Please design the cover for the bare stretch of a multicopter's front arm, between the inboard motor's housing and the fairing at the body. It only smooths the outline; the arm tube takes all the thrust.

Distances run inward from the motor's axis, heights up from the tube's underside. The tube is 40 wide and 50 high, with 2 mm corners. The motor housing is 120 in diameter. The body fairing begins at 255 and is 46 wide there, from 3 below the underside to 64 above. At 85, height 25, an M6 screw enters each side of the tube; its 10.5 mm head must seat on the metal. At 231, same height, a 10 mm pin 45 long crosses the tube, with an M6 screw in each end. The cover has to go on from above after the body fairing is in place. Outdoors, dry weather. Twelve a year.

The cover has to bridge a step in height: the tube is 50 mm high, and the body fairing reaches 64. A channel open below, with its roof rising 3° toward the body, grows from 51.4 to 61.5 mm over its 194 mm length and ends just under the fairing's top. It drops on from above and stops 0.5 mm short of both neighbours.

Twelve a year of a tapered thin channel suits powder-printed PA12. The wall is 1.2 mm because it carries only air loads. The inside clears the tube by 0.15 mm a side, which is the glue line.

At 85 mm an 11.5 mm hole lets the screw head through onto the tube, so the plastic isn't in the clamped joint. At 231 mm the hole is 10.4 mm for the 10 mm pin. The cover is 42.7 mm wide and the pin 45 mm, so the screws tighten on the pin's ends and don't squeeze the walls.

CAD program (FreeCAD, mm):

```python
"""Front sheath."""

import math
import FreeCAD as App
import Part
from FreeCAD import Vector

TUBE_W = 40
TUBE_H = 50
TUBE_R = 2
JOINT_AT = 85  # the screws on either side of a motor housing
SEAM_AT = {"Front": 255, "Side": 480, "Rear": 385}  # where the sheath meets the root fairing
SEAM_BOLT = 24  # the sheath's cross pin and its screws, outboard of that seam
SHEATH_T, SHEATH_PLAY, SHEATH_TAPER, SHEATH_EYE = 1.2, 0.15, 3, 11.5
SEAM_PIN = (10, 6, 45)
HOUSING_D = 120


def tan(angle):
    return math.tan(math.radians(angle))


def sheath_bolts(kind):
    return (-JOINT_AT, SEAM_BOLT - SEAM_AT[kind])


SHEATH_START = HOUSING_D / 2 + 0.5
SHEATH_HALF = TUBE_W / 2 + SHEATH_PLAY
SHEATH_LIE = 45  # drawn as it lies in the printer, from corner to corner


def flank_prism(points, half):
    corners = [Vector(x, -half, z) for x, z in points]
    return Part.Face(Part.makePolygon(corners + corners[:1])).extrude(Vector(0, 2 * half, 0))


def make_sheath(kind):
    """A channel bonded over the spar, which deepens toward the body and is pinned there. The screws beside the motor housing pass through it, onto the tube."""
    end = SEAM_AT[kind] - 0.5
    low, high = TUBE_H + SHEATH_PLAY, TUBE_H + SHEATH_PLAY + (end - SHEATH_START) * tan(SHEATH_TAPER)
    sheath = flank_prism(
        [(-end, 0), (-SHEATH_START, 0), (-SHEATH_START, low + SHEATH_T), (-end, high + SHEATH_T)],
        SHEATH_HALF + SHEATH_T,
    )
    # the two sloping edges along the top are the longest
    sheath = sheath.makeFillet(TUBE_R, sorted(sheath.Edges, key=lambda e: e.Length)[-2:])
    sheath = sheath.cut(flank_prism([(-end, 0), (-SHEATH_START, 0), (-SHEATH_START, low), (-end, high)], SHEATH_HALF))
    for x, diameter in zip(sheath_bolts(kind), (SHEATH_EYE, SEAM_PIN[0] + 0.4)):
        sheath = sheath.cut(Part.makeCylinder(diameter / 2, 2 * TUBE_W, Vector(x, -TUBE_W, TUBE_H / 2), Vector(0, 1, 0)))
    return sheath.rotated(Vector(0, 0, 0), Vector(0, 0, 1), SHEATH_LIE)


result = make_sheath("Front")
Part.show(result)
```
